- Turning body between waist and shoulder of an 8 kg arm. Datum: waist axis and underside; x forward, y to the motor side.
- Waist reducer below: 182 mm spigot 12 high, eight M8 on a 208 circle.
- Inside: 160 mm gear at heights 41 to 57, its 78 mm bearing at 60 to 70, and a 66 mm pinion 109 from the axis at 108°. All run in grease.
- Waist motor unit over the pinion, at height 85: 80 mm spigot, four M8 on a 145 circle.
- Fixed cable tube: 45 mm at heights 69 to 89, to be sealed.
- Shoulder axis at x 170, height 207. Reducer at y −57: 160 mm spigot, sixteen M8 on a 175 circle. Motor at y 45: 110 mm pilot, four M8 on 145.
- Rod bracket at (−15, −133, 61): M8 at ±14, ±12; 10 mm dowels at ±12 in height.
- Stops: arm's horn, 121 from the shoulder axis, at 71° forward and 26° back; waist at ±162°, on a fixed wedge 134 to 176 out.
- Buffers on M6 studs: 15 mm high for the arm, 10 for the waist. Conduit bracket: two M6 at (−17, −60) and (33, −60), height 85. Zero pins, 6 mm: waist at (−122, 14), shoulder at (170, −35).
- Peaks: waist 940, shoulder 990 N m. 400 a year.

Two drives at right angles must hold their alignment under nearly 1000 N m each, so all their seats sit in one iron casting. It is sand cast on its side, parted at y = 0, with a core for each grease room.

The flange is 260 mm across and about 23 thick. Its nose carries two buffers for the waist's stop. A web ties the shoulder housing down to the flange. Two lugs beside the housing hold the arm's buffers, which see 990 / 0.121 = 8.2 kN. The lugs begin at the parting, y = 0, and are 56 mm deep. The buffers need only the last 30, but lugs that began there, at y = −26, would stand out 29 mm from the housing, and the sand between them and the parting would lock the pattern.

The seats of 182, 160 and 110 mm are finish-bored. Boring heads for such sizes are standard, and they hold H7 in iron without grinding. Shoulder reducer and motor must share one axis, or the input gear runs out. A 46 mm bore between them is cut with the motor's pilot, and the reducer's seat is centred on it.

The gear's bearing slides in its seat with 0.5 mm of room above, so it only steadies the gear. Two M12 threads take lifting eyes.

CAD program (CadQuery, mm):

```python
"""Turret."""

import math
import cadquery as cq

UP = (0, 0, 1)
DOWN = (0, 0, -1)
FRONT = (1, 0, 0)
FAR = (0, 1, 0)
NEAR = (0, -1, 0)


def polar(radius, angle):
    return radius * math.cos(math.radians(angle)), radius * math.sin(math.radians(angle))


def circle_of(count, diameter, start=0):
    return [polar(diameter / 2, start + k * 360 / count) for k in range(count)]


def corners_of(dx, dy):
    return [(dx, dy), (-dx, dy), (-dx, -dy), (dx, -dy)]


SHOULDER_X, SHOULDER_Z = 170, 415
REAR_LINK = polar(200, 158)
SHOULDER_RANGE = (-68, 23)
OVERRUN = 3
ZERO_PIN = 6  # a pin through two reamed holes sets the zero of the waist, and of the shoulder
DRAFT, STOCK, LEAD = 2, 3, 0.5  # castings' draft and machining stock; lead-in of seats
SLOPE = math.tan(math.radians(DRAFT))
PLAY = 0.02  # of the gear's bearing in its seat
PITCH = {6: 1, 8: 1.25, 12: 1.75}
TAP_DRILL = {6: 5, 8: 6.8, 12: 10.2}
DRILL_POINT = 140
SERVO_PILOT, SERVO_CIRCLE = 110, 145  # waist and shoulder
RV_SPIGOT, RV_SPIGOT_H, RV_CIRCLE = 160, 25, 175  # the shoulder's reducer
CASE_BOLTS = 16
WAIST_SPIGOT = 182
WAIST_CASE_BOLTS = circle_of(8, 208, 10)
GEAR_BEARING_OUTSIDE, GEAR_BEARING_WIDTH = 78, 10
BIG_BUFFER_HIGH, BIG_BUFFER_STUD = 15, 12  # the shoulder's
SMALL_BUFFER_STUD, BUFFER_THREAD = 10, 6
WAIST_ZERO = (-122, 14)
TURRET_Z = 208
TURRET_FLANGE, TURRET_FLANGE_H, DRUM_R, DECK = 130, 23, 104, 85
NOSE_OUT, NOSE_HALF, NOSE_H, NOSE_BUFFER = 156, 18, 21, (145, 7)  # meets the pedestal's wedge; it carries a buffer on each side, at this x and z
GEAR_MODULE = 2
GEAR_TEETH = 78
PINION_TEETH = 31
MOTOR_ANGLE = 108
WAIST_MOTOR = polar(GEAR_MODULE * (GEAR_TEETH + PINION_TEETH) / 2, MOTOR_ANGLE)
GEAR_ROOM = 62
GEAR_BEARING_Z = 60
PINION_ROOM = 27
GEAR_FLOAT = 0.5  # the gear's bearing slides in its seat, with this much room above it
ADAPTER_SPIGOT = 80
HUB_R, HUB_Z = 104, SHOULDER_Z - TURRET_Z
SHOULDER_SEAM, SHOULDER_MOTOR_Y = -57, 45
WEB = [(58, 10), (112, 10), (112, 22), (239, 137), (170, 207), (72, 180), (72, 120), (58, 80)]
WEB_POCKET = [(117, 54, 4), (170, 96, 3), (117, 96, 4)]
STRIKER_ANGLE, STRIKER_AT = 8, 121  # the upper arm's horn: half its width in degrees, and its radius
STOP_LUGS = [(way * (OVERRUN + STRIKER_ANGLE) - end, way) for end, way in zip(SHOULDER_RANGE, (1, -1))]  # the buffers' faces, in degrees forward of upright
STOP_LUG = [(99, -7), (106, 0, 3), (134, 0, 3), (134, 20, 8), (82, 45)]  # outward, and back from the buffer's seat; the second corner rounds the root
STOP_LUG_Y, STOP_LUG_H = -26, 30  # the stretch that carries the buffers; the lugs run on from it to the parting, or they would lock the pattern
SHOULDER_ZERO_Y = -35  # the pin drops through the horn into the top of the hub
LIFT_EYES, LIFT_THREAD = [(SHOULDER_X - 40, -4, HUB_Z + 107), (-101, -22, DECK)], 12  # for eye bolts, astride the centre of mass
SHOULDER_DATUM = 46
BRACKET_Y = -133
BRACKET_DROP = 221
BRACKET_SCREWS, BRACKET_DOWELS = corners_of(14, 12), [(0, 12), (0, -12)]
BRACKET_DOWEL_D, BRACKET_DOWEL_L = 10, 20  # they hold the bracket when the forearm is driven against a stop
PAD_AT = (SHOULDER_X + REAR_LINK[0], HUB_Z + REAR_LINK[1] - BRACKET_DROP)
HOLDER_AT, HOLDER_SCREWS = (23, -40), [(-40, -20), (10, -20)]  # the conduit bracket
WAIST_NIPPLE, TURRET_TOOLING = (-62, 10), [polar(120, 40), polar(120, 163)]


def on(origin, out):
    """A plane at origin whose z points along out."""
    out = cq.Vector(out)
    x_dir = cq.Vector(FAR) if abs(out.x) > 0.99 else (cq.Vector(FRONT) - out * out.x).normalized()
    return cq.Plane(origin, x_dir, out)


def side(y=0):
    """A plane for sketches in x and z; its normal points to the near side."""
    return on((0, y, 0), NEAR)


def outline(points, plane, inset=0):
    """Draws a closed outline, drawn in by inset; a third number rounds that corner."""
    corners = [cq.Vector(*point[:2]) for point in points]
    following = corners[1:] + corners[:1]
    winding = sum(a.cross(b).z for a, b in zip(corners, following))
    ways = [(b - a).normalized() for a, b in zip(corners, following)]
    path = cq.Workplane(plane)
    for k, (corner, point) in enumerate(zip(corners, points)):
        radius = point[2] if len(point) > 2 else 0
        start = corner
        if radius or inset:
            back, ahead = ways[k - 1] * -1, ways[k]
            half = back.getAngle(ahead) / 2
            bisector = (back + ahead).normalized()
            shift = math.copysign(inset, winding * ahead.cross(back).z)
            corner = corner + bisector * (shift / math.sin(half))
            radius = radius - shift if radius else 0
            start = corner + back * (radius / math.tan(half))
        path = path.lineTo(start.x, start.y) if k else path.moveTo(start.x, start.y)
        if radius:
            crown = corner + bisector * (radius / math.sin(half) - radius)
            path = path.threePointArc(crown, corner + ahead * (radius / math.tan(half)))
    return path.close()


def oblong(x0, x1, y0, y1, radius=0):
    return [(x0, y0, radius), (x1, y0, radius), (x1, y1, radius), (x0, y1, radius)]


def spin(profile, plane):
    """Revolves a profile of (radius, height) about the plane's z."""
    upright = cq.Plane(plane.origin, plane.xDir, plane.yDir * -1)
    return outline(profile, upright).revolve(360, (0, 0, 0), (0, 1, 0))


def raise_from(points, plane, height, draft=0):
    """Extrudes an outline along the plane's z, or against it if height is negative."""
    if not draft:
        return outline(points, plane).extrude(height)
    foot = outline(points, plane).val()
    head = outline(points, plane, abs(height) * math.tan(math.radians(draft))).val()
    return cq.Workplane(obj=cq.Solid.makeLoft([foot, head.translate(plane.zDir * height)], True))


def rounded_block(points, height, edge):
    """A drafted block with the edges of its free face rounded."""
    block = raise_from(points, side(), height, DRAFT)
    return block.faces("<Y" if height > 0 else ">Y").edges().fillet(edge)


def blend(body, added, radius, where=lambda point: True):
    """Joins a body to the rest and fillets the seam between them."""
    joined = body.union(added)
    own = cq.Compound.makeCompound(body.edges().vals() + added.edges().vals())

    def is_seam(edge):
        return where(edge.positionAt(0.5)) and any(
            own.distance(cq.Vertex.makeVertex(*edge.positionAt(t).toTuple())) > 1e-3 for t in (0.3, 0.6))

    return joined.edges().filter(is_seam).fillet(radius)


def faced(at, out, size, rise=2 * STOCK):
    face = cq.Workplane(on(at, out))
    return (face.rect(*size) if isinstance(size, tuple) else face.circle(size / 2)).extrude(rise).val()


def drilled(at, out, d, depth):
    """A pocket or a through hole, with a flat end."""
    return cq.Workplane(on(at, out)).circle(d / 2).extrude(-depth).val()


def seat(at, out, d, depth, lead=LEAD):
    r = d / 2
    mouth = [(r + lead, 0), (r, -lead)] if lead else [(r, 0)]
    return spin([(0, 0), *mouth, (r, -depth), (0, -depth)], on(at, out)).val()


def cored(at, out, d, depth, core, deep):
    """A blind hole with the drilling under it."""
    tip = deep + core / 2 / math.tan(math.radians(DRILL_POINT / 2))
    return spin([(0, 0), (d / 2, 0), (d / 2, -depth), (core / 2, -depth), (core / 2, -deep), (0, -tip)], on(at, out)).val()


def reamed(at, out, d, depth):
    return cored(at, out, d, depth, round(d - 0.2, 1), depth + 1)


def tapped(at, out, d, depth):
    return cored(at, out, d, depth, TAP_DRILL[d], depth + 2 * PITCH[d])


SERVO_BOLTS = circle_of(4, SERVO_CIRCLE, 45)
RV_CASE_BOLTS = circle_of(CASE_BOLTS, RV_CIRCLE, 180 / CASE_BOLTS)
HUB_FAR = on((SHOULDER_X, 0, HUB_Z), FAR)


def stop_lug_plane(angle, y):
    """On the shoulder axis, with x toward the lug."""
    return cq.Plane((SHOULDER_X, y, HUB_Z), (polar(1, angle)[1], 0, polar(1, angle)[0]), NEAR)


def stop_lug_outline(way):
    """At the parting, set forward so that the draft leads its flank to the buffer's seat."""
    return [(out, -way * (BIG_BUFFER_HIGH + SLOPE * STOP_LUG_Y + back), *rest) for out, back, *rest in STOP_LUG]


def lug_buffer_hole(angle, way):
    plane = stop_lug_plane(angle, STOP_LUG_Y)
    at = plane.toWorldCoords((STRIKER_AT - 1, -way * (BIG_BUFFER_HIGH + SLOPE * STOP_LUG_H / 2), STOP_LUG_H / 2))
    out = (plane.yDir * way + plane.zDir * SLOPE).normalized()
    return tapped(at, out, BUFFER_THREAD, BIG_BUFFER_STUD + 2)


def turret_skin():
    x, y = WAIST_MOTOR
    body = spin([(0, -2 * STOCK), (TURRET_FLANGE, -2 * STOCK), (TURRET_FLANGE, TURRET_FLANGE_H - 1, 3), (DRUM_R, TURRET_FLANGE_H + 2, 5), (DRUM_R - 1, DECK - 6, 9), (0, DECK - 1)], on((0, 0, 0), UP))
    nose = oblong(TURRET_FLANGE - 10, NOSE_OUT, -2 * STOCK, NOSE_H, 3)
    noses = raise_from(nose, side(), NOSE_HALF, DRAFT).union(raise_from(nose, side(), -NOSE_HALF, DRAFT))
    body = blend(body, noses, 3, lambda point: abs(point.y) > NOSE_HALF - 1 and 0 < point.z < NOSE_H - 4)
    body = body.cut(raise_from([(-135, -2), (0, 0.2 - 2 * STOCK), (135, -2), (135, -9), (-135, -9)], on((-135, 0, 0), FRONT), 140 + NOSE_OUT))  # the stock is drafted too
    # seat of the waist motor, over the pinion
    sections = [outline(oblong(x - half, x + half, 16 + cut, DECK + 8 - cut, 6), side(far)).val() for far, half, cut in ((0, 69, 0), (y + 55, 65.5, 5.5), (y + 66, 55, 6))]
    body = body.union(cq.Workplane(obj=cq.Solid.makeLoft(sections, True)))
    body = body.union(raise_from(oblong(-72, 48, 60, DECK + 6, 5), side(), 72, DRAFT))  # deck for the tube's seal and the conduit bracket
    body = body.union(raise_from(oblong(-72, 48, 60, DECK + 6, 5), side(), -40, DRAFT))
    body = body.union(raise_from(oblong(LIFT_EYES[1][0] - 17, -66, 15, DECK + 6, 5), side(), -2 * LIFT_EYES[1][1], DRAFT))
    pad = raise_from(oblong(PAD_AT[0] - 25, PAD_AT[0] + 25, PAD_AT[1] - 23, PAD_AT[1] + 22, 4), side(-70), -BRACKET_Y + STOCK - 70, DRAFT / 2)
    body = blend(body, pad, 4)
    # shoulder housing, its motor seat and the web under it
    near = -SHOULDER_SEAM + STOCK
    body = body.union(spin([(0, -near), (HUB_R - 0.5, -near), (HUB_R + 1.5, 0), (HUB_R + 1.3, 6, 8), (66, 36), (0, 36)], HUB_FAR))
    body = blend(body, raise_from(oblong(-68, 68, -68, 68, 14), HUB_FAR, SHOULDER_MOTOR_Y + STOCK, DRAFT), 4)
    web = [(*p, 6) for p in WEB]
    body = blend(body, rounded_block(web, near - 2 * STOCK, 4).union(rounded_block(web, -8, 4)), 5)
    body = body.cut(raise_from(WEB_POCKET, side(2 * STOCK - near), -30, DRAFT))
    for angle, way in STOP_LUGS:
        body = body.union(raise_from(stop_lug_outline(way), stop_lug_plane(angle, 0), STOP_LUG_H - STOP_LUG_Y, DRAFT))
    eye_x, eye_y, eye_z = LIFT_EYES[0]
    for way in (1, -1):
        body = body.union(raise_from(oblong(eye_x - 18, eye_x + 18, HUB_Z + 60, eye_z + 2, 3), side(), way * 17 - eye_y, DRAFT))
    return body


def waist_room():
    """Room for the waist's gears"""
    gear = spin([(0, -35), (86, -35), (87, 0), (86, GEAR_ROOM, 5), (22, GEAR_ROOM), (21, DECK + 30), (0, DECK + 30)], on((0, 0, 0), UP))
    pinion = spin([(0, PINION_ROOM), (40, PINION_ROOM, 5), (41, GEAR_ROOM + 2, 3), (0, GEAR_ROOM + 2)], on((*WAIST_MOTOR, 0), UP))
    return gear.union(pinion)


def shoulder_room():
    """Grease room behind the shoulder reducer"""
    return spin([(0, -90), (76, -90), (77, 0, 10), (46, 22, 10), (20.5, 22), (19.5, 75), (0, 75)], HUB_FAR)


SHOULDER_NIPPLE = (SHOULDER_X + 30, -12, HUB_Z + 97)
TURRET_FACES = [
    faced((0, 0, 0), DOWN, 2 * NOSE_OUT + 6, 8),
    faced((-36, 32, DECK), UP, (172, 286), 10),
    faced(LIFT_EYES[0], UP, 30, 4),
    faced(SHOULDER_NIPPLE, UP, 14, 7),
    faced((SHOULDER_X, SHOULDER_SEAM, HUB_Z), NEAR, 2 * HUB_R + 4),
    faced((PAD_AT[0], BRACKET_Y, PAD_AT[1]), NEAR, (54, 50)),
    faced((SHOULDER_X, SHOULDER_MOTOR_Y, HUB_Z), FAR, (140, 140))]
TURRET_POCKETS = [
    drilled((0, 0, GEAR_ROOM), DOWN, 70, 10),
    drilled((0, 0, DECK - 8.5), UP, 52, 6)]
TURRET_SEATS = [
    seat((0, 0, 0), DOWN, WAIST_SPIGOT, 13, 1),
    seat((0, 0, GEAR_ROOM), DOWN, GEAR_BEARING_OUTSIDE + PLAY, GEAR_BEARING_Z + GEAR_BEARING_WIDTH + GEAR_FLOAT - GEAR_ROOM, 1),
    seat((0, 0, DECK), UP, 62, 8.5),
    seat((*WAIST_MOTOR, DECK), UP, ADAPTER_SPIGOT, 27),
    seat((SHOULDER_X, SHOULDER_SEAM, HUB_Z), NEAR, RV_SPIGOT, RV_SPIGOT_H + 1, 1),
    seat((SHOULDER_X, SHOULDER_MOTOR_Y, HUB_Z), FAR, SERVO_PILOT, 6),
    seat((SHOULDER_X, SHOULDER_MOTOR_Y - 6, HUB_Z), FAR, 52, 13),
    seat((SHOULDER_X, SHOULDER_MOTOR_Y - 19, HUB_Z), FAR, SHOULDER_DATUM, 5, 0)]
TURRET_HOLES = [
    drilled((*WAIST_ZERO, 0), DOWN, ZERO_PIN, TURRET_FLANGE_H + 1),
    *[tapped((*p, 0), DOWN, 8, 14.5) for p in WAIST_CASE_BOLTS],
    *[drilled((*p, 0), DOWN, 8, TURRET_FLANGE_H + 2) for p in TURRET_TOOLING],
    *[tapped(p, UP, LIFT_THREAD, 22) for p in LIFT_EYES],
    reamed((SHOULDER_X, SHOULDER_ZERO_Y, HUB_Z + HUB_R + 0.5), UP, ZERO_PIN, 12),
    *[tapped((WAIST_MOTOR[0] + x, WAIST_MOTOR[1] + y, DECK), UP, 8, 12.5) for x, y in SERVO_BOLTS],
    *[tapped((HOLDER_AT[0] + x, HOLDER_AT[1] + y, DECK), UP, 6, 11) for x, y in HOLDER_SCREWS],
    tapped((*WAIST_NIPPLE, DECK), UP, 6, 9), drilled((*WAIST_NIPPLE, DECK), UP, 5, 25),
    tapped(SHOULDER_NIPPLE, UP, 6, 9), drilled(SHOULDER_NIPPLE, UP, 5, 30),
    *[tapped((SHOULDER_X + x, SHOULDER_SEAM, HUB_Z + z), NEAR, 8, 19) for x, z in RV_CASE_BOLTS],
    *[tapped((PAD_AT[0] + x, BRACKET_Y, PAD_AT[1] + z), NEAR, 8, 16) for x, z in BRACKET_SCREWS],
    *[reamed((PAD_AT[0] + x, BRACKET_Y, PAD_AT[1] + z), NEAR, BRACKET_DOWEL_D, BRACKET_DOWEL_L / 2 + 1) for x, z in BRACKET_DOWELS],
    *[tapped((NOSE_BUFFER[0], out[1] * NOSE_HALF, NOSE_BUFFER[1]), out, BUFFER_THREAD, SMALL_BUFFER_STUD + 2) for out in (NEAR, FAR)],
    *[lug_buffer_hole(angle, way) for angle, way in STOP_LUGS],
    *[tapped((SHOULDER_X + x, SHOULDER_MOTOR_Y, HUB_Z + z), FAR, 8, 16) for x, z in SERVO_BOLTS]]

turret = turret_skin().cut(waist_room()).cut(shoulder_room())
# faces first, then pockets and seats, then holes
for tools in (TURRET_FACES, TURRET_POCKETS, TURRET_SEATS, TURRET_HOLES):
    turret = cq.Workplane(obj=turret.val().cut(*tools).clean())

result = turret
```
